The thin ABS cover on our conveyor's end has to be screwed to the metal plate that it closes over, but it has only a 3 mm rim and no flange. Design what goes between them: one piece along the top of each cover and one along the bottom, 240 a year.

The rim's inside is straight for 470 mm and leans inward by 3° as it goes deeper into the cover. Screws come through the metal plate, M4 x 8 through up to 3 mm of metal, at 76 and 228 on either side of the middle. Their axes run straight into the cover, 14 from the rim where the piece meets the plate. The covers come off for service many times, so the threads must last. Nothing may show from outside. The load is a hand's pull on the cover, no more.

The screws need something thick to bite into, and the cover needs a broad surface to hold on to. A plain strip glued inside the rim gives both and leaves no mark outside.

I make it from ABS, the cover's own material, so the glue suits both sides and the two grow alike with heat. It is a strip 20 x 12 mm in section, sawn to 470 mm, the full straight length of the rim. One long face is bevelled by 3° so that it lies flat against the leaning rim. That leaves a glued face of 470 x 12 mm.

Threads cut in ABS would wear out with repeated service. The four holes are therefore 5.6 mm, for M4 inserts 6 mm long that are melted in. That is the hole the usual M4 insert wants. In 5 mm, 0.6 mm tighter, its lead end finds no guide, so it can go in crooked, and it pushes up molten ABS where the strip must lie flat on the plate. The holes go right through, which is simple to drill and gives the screw's end room. They lie 14 mm from the bevelled side and 6 mm from the other, which leaves 3.2 mm of wall, enough for a hand's pull.

CAD program (CadQuery, mm):

```python
"""Cover rail."""

import math
import cadquery as cq

COVER_DRAFT = 3
COVER_SCREW_X, COVER_RAIL, COVER_RAIL_SCREW = (-228, -76, 76, 228), (470, 20, 12), 14


def tan(angle):
    return math.tan(math.radians(angle))


def cover_rail_section():
    """Height and depth of the rail's corners; its back leans with the cover's rim."""
    _, high, deep = COVER_RAIL
    return [(COVER_RAIL_SCREW - high, 0), (COVER_RAIL_SCREW, 0), (COVER_RAIL_SCREW - deep * tan(COVER_DRAFT), deep), (COVER_RAIL_SCREW - high, deep)]


rail = (
    cq.Workplane("YZ")
    .polyline(cover_rail_section())
    .close()
    .extrude(COVER_RAIL[0] / 2, both=True)
    .copyWorkplane(cq.Workplane("XY", origin=(0, 0, COVER_RAIL[2])))
    .pushPoints([(x, 0) for x in COVER_SCREW_X])
    .hole(5.6)  # for M4 inserts, melted in
)

result = rail
```
